Inside the robot's hollow lower arm, two cable bundles have to be held side by side near each joint. The piece that holds them sits on a milled pad with two M6 threads, 32 mm apart across the arm. Measure from the point midway between them. The pad reaches 35 mm to each side and 25 mm along the arm, in a way 120 mm wide. Keys reach in only within 42 mm of the middle.

The bundles run along the arm, 42 mm to each side and 66.5 mm above the pad. Their clamps, 17 mm wide, are centred 49 mm along the arm. A clamp's seat lies 26.5 mm under the bundle's centre; its M5 screw is 33.5 mm to one side of that centre, and its tab ends at 41.5 mm. Each bundle may pull 100 N along its length. One sits at each end of the arm: 800 a year.

The clamp seats are 40 mm above the pad and beyond its end, so the shape is a Z: a foot on the pad, a riser, and a shelf. Laser-cut 5 mm S235 with two bends makes it, powder coated.

The clamps can only face inward. Turned outward, their screws would stand at 75.5 mm, where no key reaches. Inward, the two tabs end 1 mm apart and the M5 threads lie 8.5 mm to each side of the middle, where a key reaches both between the bundles.

I make the piece 100 mm wide so that both bundles' centres lie over the shelf. The pull of both gives 200 × 66.5 = 13,300 N·mm at the foot. Through its two 6.6 mm holes the section is 86.8 × 5² / 6 = 362 mm³, so 37 MPa. The riser stands 21 mm from the threads and still lands on the pad.

CAD program (CadQuery, mm):

```python
"""Clip bridge. The point midway between the pad's M6 threads is at (0, 139, 0); y runs along the arm toward the clamps, z up from the pad."""

import cadquery as cq

CLEARANCE = {3: 3.4, 4: 4.5, 5: 5.5, 6: 6.6, 8: 9, 10: 11, 12: 14, 16: 17.5, 20: 22}

CLIP_REACH = 10
SLEEVE_D = 47
PLATE = 5
BRIDGE_FROM, BRIDGE_STEP, BRIDGE_TO, BRIDGE_RISE, BRIDGE_WIDTH, BRIDGE_THICK = 128, 160, 200, 40, 100, PLATE
BRIDGE_HOLES = [(-16, 139), (16, 139)]
CLIP_X = 42 - (SLEEVE_D / 2 + CLIP_REACH)  # turned inward, so that a key reaches their screws
BRIDGE_CLIPS = [(CLIP_X, 188), (-CLIP_X, 188)]

near, far = BRIDGE_STEP - BRIDGE_THICK / 2, BRIDGE_STEP + BRIDGE_THICK / 2
low, high = BRIDGE_THICK, BRIDGE_RISE - BRIDGE_THICK


def corners(*points):
    """The edges along x at two corners (y, z) of the section."""
    a, b = (cq.selectors.NearestToPointSelector((0, y, z)) for y, z in points)
    return a + b


# Bent sheet with its section (y, z)
bridge = (
    cq.Workplane("YZ")
    .polyline([
        (BRIDGE_FROM, 0),
        (far, 0),
        (far, high),
        (BRIDGE_TO, high),
        (BRIDGE_TO, BRIDGE_RISE),
        (near, BRIDGE_RISE),
        (near, low),
        (BRIDGE_FROM, low),
    ])
    .close()
    .extrude(BRIDGE_WIDTH / 2, both=True)
    .edges("|X").edges(corners((near, low), (far, high))).fillet(BRIDGE_THICK)
    .edges("|X").edges(corners((far, 0), (near, BRIDGE_RISE))).fillet(2 * BRIDGE_THICK)
)

# M6 clearance holes to the pad, M5 threads for the clips
bridge = bridge.cut(
    cq.Workplane("XY").pushPoints(BRIDGE_HOLES).circle(CLEARANCE[6] / 2).extrude(BRIDGE_RISE / 2, both=True)
)
bridge = bridge.cut(
    cq.Workplane("XY", origin=(0, 0, BRIDGE_RISE)).pushPoints(BRIDGE_CLIPS).circle(5 / 2).extrude(2 * BRIDGE_THICK, both=True)
)

result = bridge
```
